This frame holds a floor nozzle's brushes and moves 6 mm down for hard floors. x and y start at the head's centre, y rearward; heights are above the sole's face, frame raised.

It carries two nylon bristle strips, 256 × 3.2 × 13 mm, tips at height 3, y ±37.2; their 5 mm backing has a 0.8 mm shoulder on its inner side, and the nylon swells 0.9 mm at each end. Add two felts, 65 × 3 mm, at x ±131.5, and four rollers, 12.5 × 7.6 mm, on 2 × 14 mm grooved pins, 2.15 mm across the ridges at one end, at (±102.5, ±22.8), height 9.7.

Tapered 7.6 mm posts guide it at x ±116; 10.2 mm springs around them, 13 mm long, push it up from height 12.5. Cams at x ±102.5, 3.5 to 4 mm wide, press it down: 2 mm nose radius on a 17 mm arm, shaft at y −8, height 34, leaning 43° rearward, then 8°. There it must lock under 100 N.

The sole fills the middle 184 × 65 mm. The neck crosses the frame's rear side within x ±42, from height 18.6 up. 300,000 yearly.

All strips must come down level, so I make one open frame, injection moulded in ABS, with a 1.8 mm plate round a 187 × 65.6 mm opening.

Two sleeves, 14 mm long, run on the posts. The right one is slotted by 1.6 mm, because frame and housing shrink differently over 232 mm.

Under each cam stands a ridge. The nose climbs it, passes the crest and rests on a 14° slope, where the load pushes the cam further over instead of back. That is the lock, with no extra part.

The bristle grooves are 3.5 mm wide and 258.4 mm long, which leaves 1.2 mm at each end for the nylon to swell. Four hooks a strip reach 0.6 mm over its shoulder, so it snaps in and can still slide. Windows in the plate let the mould's core form their barbs.

The rollers sit in forks with closed eyes, into which the pins are pressed. A slide from each end of the mould forms these eyes.

The model, in FreeCAD:

```python
"""Carrier. The origin is at the head's centre, on the sole's face; z points down to the floor, so heights are -z, and "top" is the side toward the floor."""

import math
import FreeCAD as App
import Part
from FreeCAD import Vector

WALL, RIB, PLAY = 2, 1.6, 0.15  # PLAY: a side, in running fits
DRAFT, FINE = 1, 0.6  # FINE: draft of ribs, posts and bores
HALF = 137
SADDLE_X = 40.8
SOLE_Y = 34
PLATE, PLATE_TOP, RAIL, RAIL_H, END_RAIL_H = -17.8, -16, 1.2, 3, 2
OPENING = (187, 65.6, 3)
RIB_H = 7
TIE_Y = 15.5
STRIP_Y = 37.2
STRIP_L = 256
STRIP_T = 3.2
BACKING = 5
SWELL = 1.2
SNAP_X, SNAP_W, SNAP_T, SNAP_H = (54, 112), 8, 1, 6.8  # the hooks that hold it in its groove
FELT_X, FELT_L, FELT_T = 131.5, 65, 3
ROLLER_X = 102.5
ROLLER_Y = 22.8
ROLLER_Z = -9.7
ROLLER_W = 7.6
PIN_D, PIN_L = 2, 14  # of the rollers
POST_X = 116
POST_D = 7.6
SLOTS = (0, 1.6)
CUP_D = 11.8
CUP_FLOOR = -25.5
SLEEVE_END = -39.5
ARM_T = 4.2
RIDGE = [(-9, PLATE_TOP), (-8, -20.5), (-4, -21.5), (0.9, -20.6), (11.1, PLATE_TOP)]
BARB = 0.6
ROLLERS = [(x, y) for x in (-ROLLER_X, ROLLER_X) for y in (-ROLLER_Y, ROLLER_Y)]
POSTS = [(-POST_X, 0), (POST_X, 0)]
GROOVE_Y = STRIP_Y - STRIP_T / 2 - PLAY
SNAPS = [(end * x, side * GROOVE_Y) for x in SNAP_X for end in (-1, 1) for side in (-1, 1)]
SIDES, O = (-1, 1), [(0, 0)]


def slope(degrees):
    return math.tan(math.radians(degrees))


def outline(size, less, z):
    """A circle, rectangle or rounded rectangle at height z, smaller by less all round."""
    if not isinstance(size, tuple):
        return Part.Wire(Part.makeCircle(size / 2 - less, Vector(0, 0, z)))
    x, y = size[0] / 2 - less, size[1] / 2 - less
    if len(size) == 2:
        corners = [(-x, -y), (x, -y), (x, y), (-x, y), (-x, -y)]
        return Part.makePolygon([Vector(u, v, z) for u, v in corners])
    r = size[2] - less
    arcs = [
        Part.makeCircle(r, Vector(i * (x - r), j * (y - r), z), Vector(0, 0, 1), start, start + 90)
        for i, j, start in ((1, 1, 0), (-1, 1, 90), (-1, -1, 180), (1, -1, 270))
    ]
    edges = []
    for arc, following in zip(arcs, arcs[1:] + arcs[:1]):
        line = Part.makeLine(arc.valueAt(arc.LastParameter), following.valueAt(following.FirstParameter))
        edges += [arc, line]
    return Part.Wire(edges)


def pad(spots, size, z0, z1, draft=FINE):
    """Bosses, ribs or pockets that narrow by draft from z0 to z1. size, at z0: a diameter, or length, width and corner radius."""
    base = outline(size, 0, z0)
    if draft == 0:
        feature = Part.Face(base).extrude(Vector(0, 0, z1 - z0))
    else:
        feature = Part.makeLoft([base, outline(size, abs(z1 - z0) * slope(draft), z1)], True, True)
    return Part.makeCompound([feature.translated(Vector(x, y, 0)) for x, y in spots])


def across(points, half, x=0):
    """A side view (y, z), extruded to both sides of x."""
    profile = Part.makePolygon([Vector(x - half, y, z) for y, z in points + points[:1]])
    return Part.Face(profile).extrude(Vector(2 * half, 0, 0))


def oval(d, slot):
    return (d + slot, d, d / 2 - 0.05) if slot else d


def carrier_hollows():
    """The spring cups, and the opening, whose draft is that of the sole's guide ribs in it."""
    hollows = pad(O, OPENING, PLATE_TOP, PLATE - RIB_H)
    for spot, slot in zip(POSTS, SLOTS):
        hollows = hollows.fuse(pad([spot], oval(CUP_D, slot), CUP_FLOOR, PLATE_TOP, -FINE))
    return hollows


def snap_windows():  # under each hook's barb, and out through the plate
    barb = PLATE_TOP + BACKING + 0.1
    return pad(SNAPS, (SNAP_W, 3), barb, PLATE, -3).cut(pad(O, (2 * HALF, 2 * GROOVE_Y), barb, PLATE))


hook = [(-SNAP_T - 0.1, 0), (PLAY + BARB, 0), (PLAY + BARB, BACKING + 0.5), (0, SNAP_H), (-SNAP_T, SNAP_H)]
hooks = []  # they spring over the backing of the bristle strips, and let it slide lengthwise
for x, y in SNAPS:
    profile = [(y + math.copysign(1, y) * u, PLATE_TOP + v) for u, v in hook]
    hooks.append(
        across(profile, SNAP_W, x).common(pad([(x, y)], (SNAP_W, SNAP_W), PLATE_TOP, PLATE_TOP + SNAP_H))
    )

length = 2 * (FELT_X + RAIL) + FELT_T
width = 2 * (STRIP_Y + RAIL + PLAY) + STRIP_T
carrier = Part.makeBox(length, width, PLATE_TOP - PLATE, Vector(-length / 2, -width / 2, PLATE))
carrier = carrier.makeChamfer(3.5, [edge for edge in carrier.Edges if edge.BoundBox.ZLength > 1])
for side in SIDES:
    arm = across(RIDGE, ARM_T, side * ROLLER_X)
    carrier = carrier.fuse(
        arm.common(pad([(side * ROLLER_X, 0)], (ARM_T, SOLE_Y), PLATE_TOP, CUP_FLOOR, DRAFT))
    )

for size, height, spots in (
    ((STRIP_L + 2 * SWELL, STRIP_T + 2 * PLAY), RAIL_H, [(0, side * STRIP_Y) for side in SIDES]),
    ((FELT_T, FELT_L), END_RAIL_H, [(side * FELT_X, 0) for side in SIDES]),
):  # grooves for the strips
    carrier = carrier.fuse(
        pad(spots, (size[0] + 2 * RAIL, size[1] + 2 * RAIL), PLATE_TOP, PLATE_TOP + height, 0)
    ).cut(pad(spots, size, PLATE_TOP, PLATE_TOP + height, 0))

carrier = (
    carrier
    .cut(pad(SNAPS, (SNAP_W + 2 * RIB, 3 * RAIL), PLATE_TOP, PLATE_TOP + RAIL_H, 0))  # frees the hooks from the rail
    .multiFuse(hooks)
    .cut(snap_windows())
    .fuse(pad(O, (OPENING[0] + 2 * RIB, OPENING[1] + 2 * RIB, OPENING[2] + RIB), PLATE, PLATE - RIB_H))
    # these tie the spring cups to the frame
    .fuse(pad([(0, side * TIE_Y) for side in SIDES], (2 * (POST_X + WALL), RIB), PLATE, PLATE - RIB_H + 1))
    .cut(pad([(0, OPENING[1] / 2)], (2 * SADDLE_X + 5, 8), PLATE, PLATE - RIB_H, -10))  # the neck passes here
    .fuse(pad(POSTS, (RIB, 2 * TIE_Y), PLATE, PLATE - RIB_H + 1))
)
for spot, slot in zip(POSTS, SLOTS):
    carrier = (
        carrier
        .fuse(pad([spot], oval(CUP_D + 2 * RIB, slot), PLATE, CUP_FLOOR - RIB))
        .fuse(pad([spot], oval(POST_D + 2 * RIB, slot), CUP_FLOOR - RIB, SLEEVE_END))
        .cut(pad([spot], oval(POST_D + 2 * PLAY, slot), SLEEVE_END, CUP_FLOOR))
    )
carrier = carrier.cut(carrier_hollows()).cut(pad(ROLLERS, (ROLLER_W + 0.4, 9), PLATE, PLATE_TOP, 0))

for x, y in ROLLERS:  # forks with closed eyes, through which the pin is pressed
    forks = pad([(x + side * (ROLLER_W / 2 + 1.8), y) for side in SIDES], (3.2, 5.6), PLATE_TOP, ROLLER_Z + 2.6)
    pin = Part.makeCylinder(PIN_D / 2, 2 * PIN_L, Vector(x - PIN_L, y, ROLLER_Z), Vector(1, 0, 0))
    carrier = carrier.fuse(forks).cut(pin)

result = carrier.removeSplitter()
Part.show(result)
```
